The track of a crawler is tightened by pumping grease into a cylinder, which moves forward on a standing piston. Design the piston, for 400 a year.

Datum: the front face of the frame wall behind it; count forward. The wall is 19 mm thick and has a 25.8 mm round hole with one flat, 9.4 mm outboard of the axis. It takes the thrust, and the piston is pushed in blind.

The cylinder's bore is 40 mm. With a new track its floor is at 218.8 mm, its smooth bore ends at 102.8 mm and its open end, which holds a wiper, is at 93.8 mm. From there it moves 30 mm forward and 40 mm back. Grease pressure peaks at 425 bar.

A grease valve, M14 × 1.5 with a 19 mm hexagon and 44 mm tall, must point outboard at 39.8 mm. The frame's outer plate is 82 mm from the axis. Mud reaches the exposed length.

With the cylinder fully back, its floor stands at 178.8 mm, so that is how far the piston reaches. It is turned from C45 bar, hard chromed and then ground to 39.94 mm over the chrome, because the exposed length sits in mud and must still pass the wiper.

A 30 mm neck at the front carries a cup seal, a back-up ring against 425 bar, and a circlip. With the cylinder fully forward, 31 mm of the full diameter is still guided in the bore.

A 14 mm way leads the grease from the tip to the valve. The valve's spot face lies 17 mm from the axis, so its top is at 61 mm, inside the outer plate. At 53.3 kN the section through the valve's hole, about 920 mm², carries 58 MPa on average.

At the rear, the shoulder bears on the wall and a 25 mm spigot enters the hole. Its flat, 9 mm from the axis, turns the valve outboard. The last 18 mm taper to 7 mm, so the spigot finds the hole from about 9 mm off, or 6 mm towards the flat.

The model, in CadQuery:

```python
"""Piston. Z runs rearward along its axis and X points outboard.

The front face of the wall (the bulkhead), from which the brief counts forward, is at z = 401.75; the tip is at z = 223.
"""

from math import radians, tan
import cadquery as cq

PITCH, LINKS, TEETH = 65, 66, 19
CENTRES = (LINKS - TEETH) * PITCH / 2
IDLER_X = -CENTRES / 2
BULKHEAD_X = -150
RUNNING = 0.06
YOKE_SEAT = 212
ADJUST = (-30, 40)
CYLINDER_FLOOR = 183
PISTON_D = 40
CUP_D = 30
BACK_UP_H = 2
PISTON_TIP, PISTON_HEEL = CYLINDER_FLOOR + ADJUST[1], BULKHEAD_X - IDLER_X - YOKE_SEAT
CUP_HEEL, CUP_CLIP_Z, CUP_CLIP_GROOVE = PISTON_TIP + 13 + BACK_UP_H, PISTON_TIP + 3.7, (28.6, 1.6)  # DIN 471
SPIGOT_D = 25
SPIGOT_FLAT = 9
SPIGOT_L = 33
SPIGOT_CONE = (7, 18)
VALVE_AT = 362
VALVE_SEAT = 17
VALVE_SPOT = 20
VALVE_TAP = 20
VALVE_DRILL = 24
GREASE_WAY = 14


def turned(points):
    """Half a section, as (r, z) corners, revolved about Z."""
    return cq.Workplane("XZ").polyline(points).close().revolve(360, (0, 0, 0), (0, 1, 0))


def drilled(d, mouth, bottom):
    """A hole on the axis, ending in the point of a 140 degree drill."""
    point = d / 2 * tan(radians(20)) * (1 if bottom > mouth else -1)
    return turned([(0, mouth), (d / 2, mouth), (d / 2, bottom), (0, bottom + point)])


PISTON_R, PISTON_END = (PISTON_D - RUNNING) / 2, PISTON_HEEL + SPIGOT_L
PISTON = [
    (0, PISTON_TIP),
    (CUP_D / 2 - 1.5, PISTON_TIP), (CUP_D / 2, PISTON_TIP + 1.5),
    (CUP_D / 2, CUP_HEEL),
    (PISTON_R - 0.3, CUP_HEEL), (PISTON_R, CUP_HEEL + 0.3),
    (PISTON_R, PISTON_HEEL - 0.5), (PISTON_R - 0.5, PISTON_HEEL),
    (SPIGOT_D / 2, PISTON_HEEL),
    (SPIGOT_D / 2, PISTON_END - SPIGOT_CONE[1]), (SPIGOT_CONE[0] / 2, PISTON_END), (0, PISTON_END),
]  # the cone finds the bulkhead's hole from 9 mm off

clip_groove = (
    cq.Workplane("XY", origin=(0, 0, CUP_CLIP_Z))
    .circle(PISTON_D / 2)
    .circle(CUP_CLIP_GROOVE[0] / 2)
    .extrude(CUP_CLIP_GROOVE[1])
)

# one flat, on the valve's side
flat = cq.Workplane("XY", origin=(SPIGOT_FLAT, 0, PISTON_HEEL)).box(
    SPIGOT_D, SPIGOT_D, SPIGOT_L, centered=(False, True, False)
)

valve = cq.Workplane("YZ", origin=(PISTON_D / 2, 0, VALVE_AT))

piston = (
    turned(PISTON)
    .cut(clip_groove)
    .cut(drilled(GREASE_WAY, PISTON_TIP, VALVE_AT - 4))
    .cut(flat)
    # spot face and M14 x 1.5 for the valve
    .copyWorkplane(valve)
    .cboreHole(14, VALVE_SPOT, PISTON_D / 2 - VALVE_SEAT, VALVE_TAP)
    .copyWorkplane(valve)
    .hole(12.5, VALVE_DRILL)
)

result = piston
```
